A sprung contact plunger, 15.94 mm in diameter and 61 mm long, takes welding current from the underside of a rotating table; this part guides it and passes on 300 A, or 500 A at 35 % duty. Heights are below the table. The plunger rises 5 mm with wear and can sink 3 mm, on a spring that is 15 mm across and 19 mm long when fitted. A 12 mm sleeve leaves the plunger sideways at 46 mm and moves with it. Its braid returns to the same side of this part at 73 mm, under an M6 bolt. An M6 screw at 50 mm, a quarter turn away, keeps the plunger from turning. The return lead's lug sits on an M10 stud pointing down at 93 mm. An insulating plate lies 14 mm from the plunger's axis, opposite that M6 screw, with M5 screws at 62 and 84 mm, both 13 mm off the axis toward the sleeve. Make 200 a year for a dusty bay.

The part is both guide and conductor, so I mill it from C360 brass bar, which cuts cleanly and conducts better than steel. The block is 28 × 36 × 65 mm.

A 16 mm bore gives the plunger 0.06 mm of play and stops 13 mm above the underside. That floor carries the spring and is threaded for the M10 stud. The bore still guides 28 mm of plunger at full wear.

The sleeve moves 8 mm in all, so its window is a slot 13 mm wide and 21 mm long. The wall on that side is 10 mm thick, enough thread for the braid's M6 bolt. The guide screw's wall is 6 mm.

The two M5 mounting holes are blind, 12 mm of thread. The upper one passes beside the bore with at least 2.5 mm of brass between, the lower one beside the stud's thread with at least 5.5 mm. On the centreline they would run into the bore and the stud.

The model, in FreeCAD:

```python
"""Earth holder. z = 0 is its underside, 93 below the table, and z points up. The constants from 526 to 573 are heights above the floor,
where the table's underside is at 619. The return lead's lug is clamped against the holder's underside; the plunger's sleeve moves in a
window on its +y side."""

import FreeCAD as App
import Part
from FreeCAD import Vector

PITCH = {3: 0.5, 4: 0.7, 5: 0.8, 6: 1, 8: 1.25, 10: 1.5, 12: 1.75}
CORE = {3: 2.5, 4: 3.3, 5: 4.2, 6: 5, 8: 6.8, 10: 8.5, 12: 10.2}
LEAD_IN = 0.5
HOLDER_X, HOLDER_Y, HOLDER_H, HOLDER_Z, HOLDER_FLOOR = 28, 36, 65, 526, 13
BRUSH_D = 16
STUD_D = 10
GUIDE_Z, BRUSH_RISE, BRUSH_SINK = 569, 5, 3
BRAID_LOW, BRAID_HIGH = 546, 573  # its screws in the holder and in the plunger
WINDOW_W = 13
HOLDER_SCREWS, HOLDER_THREAD = [(13, 535), (13, 557)], 12


def bore(d, z0, z1):
    return Part.makeCylinder(d / 2, z1 - z0, Vector(0, 0, z0))


def blind_thread(d, depth, point, way):
    """A tapped hole from point along way, drilled three pitches deeper than its thread."""
    thread = Part.makeCylinder(d / 2, depth, point, way)
    core = Part.makeCylinder(CORE[d] / 2, depth + 3 * PITCH[d], point, way)
    return [thread, core]


def lead_in(d, z, way):
    """The chamfer of a bore's mouth at height z; way is 1 if the mouth looks up."""
    radii = (d / 2, d / 2 + LEAD_IN)[::way]
    return Part.makeCone(*radii, LEAD_IN, Vector(0, 0, min(z, z - way * LEAD_IN)))


def slot(length, width, z, depth):
    """An upright slot centred at height z, from y = 0 to depth."""
    r = width / 2
    low, high = z - length / 2 + r, z + length / 2 - r
    edges = [
        Part.LineSegment(Vector(r, 0, low), Vector(r, 0, high)).toShape(),
        Part.Arc(Vector(r, 0, high), Vector(0, 0, high + r), Vector(-r, 0, high)).toShape(),
        Part.LineSegment(Vector(-r, 0, high), Vector(-r, 0, low)).toShape(),
        Part.Arc(Vector(-r, 0, low), Vector(0, 0, low - r), Vector(r, 0, low)).toShape(),
    ]
    return Part.Face(Part.Wire(edges)).extrude(Vector(0, depth, 0))


HOLDER_HOLES = [(y, z - HOLDER_Z) for y, z in HOLDER_SCREWS]
BRUSH_TRAVEL = BRUSH_RISE + BRUSH_SINK
WINDOW_Z, WINDOW_L = BRAID_HIGH + (BRUSH_RISE - BRUSH_SINK) / 2 - HOLDER_Z, WINDOW_W + BRUSH_TRAVEL

part = Part.makeBox(HOLDER_X, HOLDER_Y, HOLDER_H, Vector(-HOLDER_X / 2, -HOLDER_Y / 2, 0))
cuts = [
    bore(BRUSH_D - 0.5, HOLDER_FLOOR, HOLDER_H),
    bore(BRUSH_D, HOLDER_FLOOR + 1, HOLDER_H),
    lead_in(BRUSH_D, HOLDER_H, 1),
    bore(STUD_D, 0, HOLDER_FLOOR),
    slot(WINDOW_L, WINDOW_W, WINDOW_Z, HOLDER_Y / 2),
]
for z, way in [(GUIDE_Z - HOLDER_Z, Vector(-1, 0, 0)), (BRAID_LOW - HOLDER_Z, Vector(0, 1, 0))]:
    cuts.append(Part.makeCylinder(6 / 2, HOLDER_Y / 2, Vector(0, 0, z), way))
for y, z in HOLDER_HOLES:
    cuts += blind_thread(5, HOLDER_THREAD, Vector(HOLDER_X / 2, y, z), Vector(-1, 0, 0))
for tool in cuts:
    part = part.cut(tool)

result = part.removeSplitter()
Part.show(result)
```
